Wanted: the 240 V winding for one leg of a 300 kVA, 60 Hz transformer whose core gives 12 V a turn; it carries 417 A continuously, may rise 150 K in 40 °C air, and must survive 12.7 kA with a first peak 1.32 times the symmetrical one. It is wound on a former of 304 x 118 mm outside, inside a barrier of 412 x 186 mm, with 10 mm of air to the barrier all round and 10 mm to the former at its two short ends; the coil is 380 mm high, and 10 mm at top and bottom must stay free for insulation. Aluminium leads, 8 mm thick, join its first and last turns at the front, and on one leg in three also its halfway point, from within the winding; 900 are needed a year.

At 12 V a turn, 240 V takes 20 turns. I wind them in aluminium foil as wide as the free height, 360 mm, and 1 mm thick: 417 / 360 = 1.16 A/mm². The leads weld to it directly.

With foil, each layer is one turn, so the paper between layers sees only 12 V and can be 0.18 mm thick. Its resin dots bond the turns when the varnish is baked. Current can also spread over the foil's height to match the outer winding, which keeps endwise fault forces low.

Ten turns build to 10 x 1.18 = 11.8 mm, so each half gets 12 mm. The halves part round a 10 mm air duct at the short ends, which cools them and takes the halfway lead. Along the sides they lie together, as only 24 mm is free there.

A fault peaks at 20 x 12.7 x 1.32 x 1.414 = 474 kA-turns. Over 0.36 m that is 1.65 T, or 1.1 MPa inward, which the former must back, itself packed and wedged tight on the core leg. Along the sides the winding lies on the former; at the short ends upright sticks, 10 mm deep, must carry the push across both ducts, or the foil bends in.

CAD program (FreeCAD, mm):

```python
"""Secondary winding."""

import FreeCAD as App
import Part
from FreeCAD import Vector

LEG_W = 110
STACK = 260
COIL_H, END_MARGIN = 380, 10
WINDING_H = COIL_H - 2 * END_MARGIN
FORM_T = 2
FORM_R = 3
FORM_PLAY = 2
WEDGE_ROOM = 20
LV_BUILD, HV_BUILD, DUCT, BARRIER_T = 12, 10, 10, 1  # BUILD: half of a winding
FORM_X, FORM_Y = STACK / 2 + WEDGE_ROOM, LEG_W / 2 + FORM_PLAY
LV_X, LV_Y = FORM_X + FORM_T + DUCT, FORM_Y + FORM_T
BARRIER_X = LV_X + 2 * LV_BUILD + 2 * DUCT
HV_X = BARRIER_X + BARRIER_T + DUCT
COIL_X = HV_X + 2 * HV_BUILD + DUCT
FLAT_Y = FORM_Y - FORM_R  # half the flat of every layer's end


def layer_outline(x, y, z):
    """One face of a coil's layer; the corner radius grows with the build."""
    r = y - FLAT_Y
    flat_x = x - r
    up = Vector(0, 0, 1)
    edges = [
        Part.makeLine(Vector(-flat_x, -y, z), Vector(flat_x, -y, z)),
        Part.makeCircle(r, Vector(flat_x, -FLAT_Y, z), up, 270, 360),
        Part.makeLine(Vector(x, -FLAT_Y, z), Vector(x, FLAT_Y, z)),
        Part.makeCircle(r, Vector(flat_x, FLAT_Y, z), up, 0, 90),
        Part.makeLine(Vector(flat_x, y, z), Vector(-flat_x, y, z)),
        Part.makeCircle(r, Vector(-flat_x, FLAT_Y, z), up, 90, 180),
        Part.makeLine(Vector(-x, FLAT_Y, z), Vector(-x, -FLAT_Y, z)),
        Part.makeCircle(r, Vector(-flat_x, -FLAT_Y, z), up, 180, 270),
    ]
    return Part.Face(Part.Wire(edges))


x = LV_X
y = LV_Y
build = LV_BUILD
height = WINDING_H

bottom = -height / 2
rise = Vector(0, 0, height)

winding = layer_outline(x + 2 * build + DUCT, y + 2 * build, bottom).extrude(rise)
winding = winding.cut(layer_outline(x, y, bottom).extrude(rise))

ducts = layer_outline(x + build + DUCT, y + build, bottom).extrude(rise)
duct_y = y + build - 1  # varnish fills the thin tips
ducts = ducts.common(Part.makeBox(2 * COIL_X, 2 * duct_y, height, Vector(-COIL_X, -duct_y, bottom)))
ducts = ducts.cut(layer_outline(x + build, y + build, bottom).extrude(rise))
winding = winding.cut(ducts)

result = winding.removeSplitter()
Part.show(result)
```
